- Magnetises one pole of the four-pole rotor in a 33 kVA generator. Needed: 1,600 a year, four per rotor.
- Duty: about 2,840 ampere-turns from a 9.8 A direct current at standby load.
- Pole, measured from the shaft's axis: 62 mm wide, with flat flanks. Its shoe is 110 mm wide and its underside lies 73 mm out.
- Core length is 210 mm. A 2.66 mm damper plate covers each end, and the coil goes round both plates. Inside the coil the plates are only 58 mm wide, which leaves room for its 3 mm inner corners.
- The next poles stand at 90 degrees, are equally wide and carry the same coils. Neighbouring coils must not touch. The flanks of the next poles lie 31 mm from the axis.
- The rotor turns at 1,500 rpm and enters a stator bore of 190 mm.
- Fan air passes along the spaces between the poles.
- Two GRP wedges, each 40 mm long, sit in each of these spaces under the pole tips, 55 mm to either side of the core's middle. They bear on the outer 7 mm of the coils' long sides, next to the shoes.

The current sets the turns: 2,840 / 9.8 = 290. They are wound in layers from 1.4 mm enamelled copper wire, over 0.25 mm aramid paper on the pole, round the damper plates' edges and beneath the shoe, then varnished. Without the paper, the cut edges of core and plates could chafe through the enamel and put the winding to earth. The wire carries 9.8 / 1.54 = 6.4 A/mm2, in fan air.

The opening is 62 x 216 mm, because core and damper plates together are 215.3 mm long. The winding is up to 21 mm thick on its long sides. That makes it 104 mm wide, so the 110 mm shoe covers its long sides. This matters at speed: about 2.4 kg of copper centred 58 mm out pulls with 2.4 x 157² x 0.058 = 3.4 kN along the pole, and the shoe holds it. The shoe doesn't hold the long sides against bulging: each has about 0.85 kg of copper centred 40 mm to the side of the pole's middle, and pulls sideways with 0.85 x 157² x 0.040 = 0.84 kN. The wedges between the coils take that, so the rotor must not run without them.

The coil starts 34 mm from the axis, 3 mm clear of the next pole's flank. A full rectangular section would run into the neighbouring coil there, so the inner layers step back along a 45 degree line. This leaves 2.8 mm between coils. Each side still has 619 mm2 of section, 604 mm2 of it inside the paper, for 446 mm2 of copper. The wire is about 1.48 mm thick over its enamel. Laid square, the turns would take 290 x 1.48² = 635 mm2 and not fit. Each layer must therefore bed in the grooves of the one below, which takes 0.866 x 635 = 550 mm2. The wires still cross once a turn, and there the 16 layers stand 0.25 + 16 x 1.48 = 23.9 mm thick. All crossings must therefore lie on the coil's short ends, which come out about 3 mm thicker than drawn and have room for it.

The part in FreeCAD (millimetres):

```python
"""Field coil."""

import FreeCAD as App
import Part
from FreeCAD import Vector

CORE_L = 210
POLE_W = 62
SHOE_UNDER = 73
COIL_T = 21


def rounded_block(length, width, radius, bottom, top):
    """A block centred on the Z axis, with its upright edges rounded."""
    block = Part.makeBox(length, width, top - bottom, Vector(-length / 2, -width / 2, bottom))
    upright = [e for e in block.Edges if e.BoundBox.ZLength > (top - bottom) / 2]
    return block.makeFillet(radius, upright)


foot = POLE_W / 2 + 3
coil = rounded_block(CORE_L + 6 + 2 * COIL_T, POLE_W + 2 * COIL_T, COIL_T + 3, foot, SHOE_UNDER)
coil = coil.cut(rounded_block(CORE_L + 6, POLE_W, 3, foot, SHOE_UNDER))

# the layers step back from the next pole's
wedge = Part.Face(Part.makePolygon([
    Vector(-CORE_L, 0, 2),
    Vector(-CORE_L, SHOE_UNDER, SHOE_UNDER + 2),
    Vector(-CORE_L, -SHOE_UNDER, SHOE_UNDER + 2),
    Vector(-CORE_L, 0, 2),
])).extrude(Vector(2 * CORE_L, 0, 0))

result = coil.common(wedge)
Part.show(result)
```
